- The face to which users bolt their grippers on a palletizing robot. Datum: its axis, with angles from the tool's dowel.
- Gripper side to ISO 9409-1-160-11-M12: eleven M12 threads and a 12 mm dowel hole at 30° steps on a 160 circle, a 100 H8 centring bore and a 200 h8 rim that stands 8 free.
- Robot side: a 200 mm recess, 12 deep, in a hub. Six M12 screws on a 130 circle, from 15°, and a 10 mm pin at 45°, run on into the drive.
- No screw head may stand above the tool face.
- Load: 180 kg, 1,350 N m of peak torque.
- Grippers are changed often.
- 400 a year.

Frequent gripper changes wear threads, so the disc is 42CrMo4 rather than a light alloy, blackened because paint would spoil the fits. Face, centring bore and rim are turned in one chucking, which keeps them true to each other; the hole circles follow on the mill.

It is 20 thick: 12 in the recess and 8 free. The eleven M12 threads go right through, so they use all of it.

The six drive screws sit in counterbores 13 deep, which puts their 12 mm heads 1 mm under the face and leaves 7 mm to clamp. Because they lie 15° off the tool's threads, about 8 mm of steel remains between counterbore and thread; in line they would cut into each other. The centring bore is 8 deep, with a 44 mm hole behind it.

The part in CadQuery (millimetres):

```python
"""Tool flange."""

import math
import cadquery as cq

LEAD = 1  # lead-in chamfer of seats
FLANGE_T, HUB_CIRCLE = 20, 130
FLANGE_DOWEL = (10, 60)  # slotted, ISO 8752: it clocks carrier, hub and flange
FLANGE_D, TOOL_CIRCLE, TOOL_BORE = 200, 160, 100  # ISO 9409-1-160-11-M12: rim h8, bore H8
CLEARANCE = {12: 13.5}


def polar(radius, angle, about=(0, 0)):
    return about[0] + radius * math.cos(math.radians(angle)), about[1] + radius * math.sin(math.radians(angle))


HUB_DOWEL = polar(HUB_CIRCLE / 2, 45)

body = (
    cq.Workplane("XY")
    .circle(FLANGE_D / 2 - 0.035)
    .extrude(FLANGE_T)
    .faces("<Z").edges().chamfer(LEAD)
    .faces(">Z").workplane(origin=(0, 0, FLANGE_T))
    .cboreHole(44, TOOL_BORE, 8)
    .faces(">Z").edges().chamfer(LEAD)
)

result = (
    body
    .faces(">Z").workplane(origin=(0, 0, FLANGE_T))
    .polarArray(HUB_CIRCLE / 2, 15, 360, 6)
    .cboreHole(CLEARANCE[12], 20, 13)
    .faces(">Z").workplane(origin=(0, 0, FLANGE_T))
    .polarArray(TOOL_CIRCLE / 2, 0, 360, 12)
    .hole(12)
    .faces(">Z").workplane(origin=(0, 0, FLANGE_T))
    .pushPoints([HUB_DOWEL])
    .hole(FLANGE_DOWEL[0])
)
```
